On top of a drone, a 4 mm round rod carries the compass, and this piece holds the rod upright on the deck. Numbers are from the deck's top face and the rod's axis.

The deck is a 1.6 mm laminate plate with two 2.7 mm holes, 7.5 mm either side of the axis, for M2.5 x 6 screws from below. The rod's lower end stands 3 mm above the deck. It has a flat, 0.5 mm deep and 4 mm long, centred 10 mm above the deck and facing square to the line of the screws; the compass must not turn. An autopilot mount comes within 16 mm of the axis, and the head of one of the deck's own screws, 2.5 mm high, within 12 mm.

Somebody will knock the compass: 10 N sideways, 155 mm up. The rod should come out for transport repairs. No magnetic material, please. 3,000 a year.

The knock is 10 N x 155 mm = 1.55 N m at the deck. A 22 mm flange reacts it at its edge, 11 mm out, so the two screws share about 140 N, or see at most 84 N on one when the push is along their line. They bite 4.4 mm deep in a 5 mm flange, which suits M2.5 in aluminium.

The rod's socket is a 10 mm boss that rises to 15 mm. Its bore is 4.1 mm and 12 mm deep, three times the rod's diameter, so the rod hardly leans. A chamfer at the mouth leads it in.

A tapped M2.5 cross hole at 10 mm takes a set screw that bears on the rod's flat. It stops turning, and one key releases the rod.

All main faces are round, so the piece is turned from 6061-T6 bar, which is not magnetic, then drilled and tapped. A 0.5 mm radius eases the corner under the boss.

The model, in build123d:

```python
"""Mast foot."""

import math
from build123d import *

DRILL_POINT = math.tan(math.radians(31))  # slope of a 118 degree drill's cone
MAST_HOLE = 4.1
FOOT_D, FOOT_T, FOOT_BOSS, FOOT_H, FOOT_BORE, FOOT_SCREW_R, FOOT_SET_Z = 22, 5, 10, 15, 12, 7.5, 10
BOTTOM = (Align.CENTER, Align.CENTER, Align.MIN)


def mast_socket(depth):
    """Half the section of a drilled seat for the mast, from its mouth at z = 0 downward."""
    bore = MAST_HOLE / 2
    with BuildSketch(Plane.XZ) as section:
        Polygon((0, 0), (0, -depth - bore * DRILL_POINT), (bore, -depth), (bore, -0.3), (bore + 0.3, 0), align=None)
    return section.sketch


with BuildPart() as foot:
    Cylinder(FOOT_D / 2, FOOT_T, align=BOTTOM)
    Cylinder(FOOT_BOSS / 2, FOOT_H, align=BOTTOM)
    chamfer(foot.edges().group_by(Axis.Z)[-1], 0.5)
    fillet(foot.edges().filter_by(GeomType.CIRCLE).group_by(Axis.Z)[1].sort_by(SortBy.RADIUS)[0], 0.5)
    revolve(Pos(0, 0, FOOT_H) * mast_socket(FOOT_BORE), Axis.Z, mode=Mode.SUBTRACT)
    with PolarLocations(FOOT_SCREW_R, 2, 90):
        Hole(1.25)
    with Locations((0, 0, FOOT_SET_Z)):
        Cylinder(1.25, FOOT_BOSS, rotation=(0, 90, 0), align=BOTTOM, mode=Mode.SUBTRACT)

result = foot.part
```
